Carries the brushgear of a 24 V motor. Datum: seat face and motor axis; 0° points to one fixing screw.

- Two M3 pan-head screws at radius 16.9 mm, 0° and 180°.
- Lies in a recess 54.4 mm across. A 24 mm bearing must pass through the middle.
- Keep clear: 4 mm bolts at radius 24.5 mm, 0° and 180°; the 4.8 mm bore of the leads' grommet at 22 mm, 213°; a 6.4 mm boss at 29.2 mm, 60°.
- Two brass brush boxes at 90° and 270°, 6.3 mm wide inside, of 0.4 mm sheet. Each has two tabs 5 mm wide at radius 20.5 mm, to be clinched underneath, where 2.5 mm is free.
- A thermal switch, 3.6 × 13 × 7 mm, glued upright at radius 20 mm, 137°.
- Leads between 200° and 245° must not touch the 22 mm commutator.
- Up to 110 °C near sparking brushes.
- 50,000 a year.

Hot brushes and sparks rule out most thermoplastics, which would creep and let the boxes tilt. Phenolic stays stiff and doesn't melt. It is compression moulded, so walls and bosses come with the plate.

The plate is 2 mm thick and 53.6 mm across, with a 24.6 mm bore for the bearing. Phenolic is brittle, so each screw head sits on a boss that makes 3.4 mm there. The lower edges under the brass tabs are rounded to 0.4 mm, so the clinch has a radius to follow.

Open slots clear the bolts and leads. The cut-out round the boss at 60° also means that the plate fits one way only.

A curved wall, 2 mm thick and 7 mm high, stands between leads and commutator from 196° to 246°. Two more walls, with 0.1 mm a side for glue, hold the switch upright. All have 1° of draft.

The part in build123d (millimetres):

```python
"""Brush plate."""

from functools import cache
from build123d import *

TIE_RADIUS = 24.5
PIN_BOSS_D = 6
PIN_ANGLE = 60
FRONT_PIN_R = 29.2
DRAFT = 1
RIB_DRAFT = 3
PLATE_SCREW_R = 16.9
LEAD_RADIUS = 22
LEAD_ANGLE_AT = 213
PLATE_D, PLATE_BORE, PLATE_THICK, PLATE_HOLE = 53.6, 24.6, 2, 3.2  # the front bearing passes through its bore
PLATE_BOSS_D, PLATE_BOSS = 8.4, 1.4  # a boss under each screw's head keeps the phenolic from cracking
BRUSH_WIDTH = 6
BRUSH_PLAY = 0.15
BRASS_R = 0.4
BOX_WIDTH = BRUSH_WIDTH + 2 * BRUSH_PLAY
TAB_AT = 20.5
TAB_WIDTH = 5
TAB_SLOT = 2
TAB_PLAY = 0.1
GUARD_R, GUARD, GUARD_HEIGHT, GUARD_FROM, GUARD_TO = 17, 2, 7, 196, 246  # a wall between the leads and the commutator
PROTECTOR_THICK = 3.6
PROTECTOR_R, PROTECTOR_ANGLE = 20, 137
CRADLE_LENGTH, GLUE_GAP = 11, 0.1  # the protector stands between two walls


@cache
def plate_blank():
    with BuildSketch() as blank:
        Circle(PLATE_D / 2)
        for angle, radius, width in ((0, TIE_RADIUS, 6), (180, TIE_RADIUS, 6), (LEAD_ANGLE_AT, LEAD_RADIUS, 7)):
            with Locations(Rot(0, 0, angle) * Pos(radius - width / 2, 0)):
                SlotOverall(20, width, align=(Align.MIN, Align.CENTER), mode=Mode.SUBTRACT)
        with PolarLocations(FRONT_PIN_R, 1, PIN_ANGLE):
            Circle(PIN_BOSS_D / 2 + 0.6, mode=Mode.SUBTRACT)  # round the pin's boss, so that the plate fits one way only
        fillet([v for v in blank.vertices() if Vector(v).length > PLATE_D / 2 - 0.01 and abs(v.Y) > 1], 1)
        Circle(PLATE_BORE / 2, mode=Mode.SUBTRACT)
        with GridLocations(BOX_WIDTH - 2 * TAB_PLAY + TAB_SLOT, 2 * TAB_AT, 2, 2):
            Rectangle(TAB_SLOT, TAB_WIDTH + 2 * TAB_PLAY, mode=Mode.SUBTRACT)
    return blank.sketch


with BuildPart() as plate:
    extrude(plate_blank(), amount=PLATE_THICK)
    # the boxes' tabs are clinched round these edges
    fillet([e for e in plate.edges().group_by(Axis.Z)[0].filter_by(Axis.Y) if abs(e.center().X) < BOX_WIDTH / 2], BRASS_R)
    with BuildSketch(Plane.XY.offset(PLATE_THICK)):
        SlotArc(CenterArc((0, 0), GUARD_R - GUARD / 2, GUARD_FROM, GUARD_TO - GUARD_FROM, mode=Mode.PRIVATE), GUARD)
        with PolarLocations(PROTECTOR_R, 1, PROTECTOR_ANGLE), GridLocations(PROTECTOR_THICK + 2 * GLUE_GAP + GUARD, 0, 2, 1):
            SlotOverall(CRADLE_LENGTH, GUARD, rotation=90)
    extrude(amount=GUARD_HEIGHT, taper=DRAFT)
    with BuildSketch(Plane.XY.offset(PLATE_THICK)):
        with PolarLocations(PLATE_SCREW_R, 2):
            Circle(PLATE_BOSS_D / 2)
    extrude(amount=PLATE_BOSS, taper=RIB_DRAFT)
    with PolarLocations(PLATE_SCREW_R, 2):
        Hole(PLATE_HOLE / 2)

result = plate.part
```
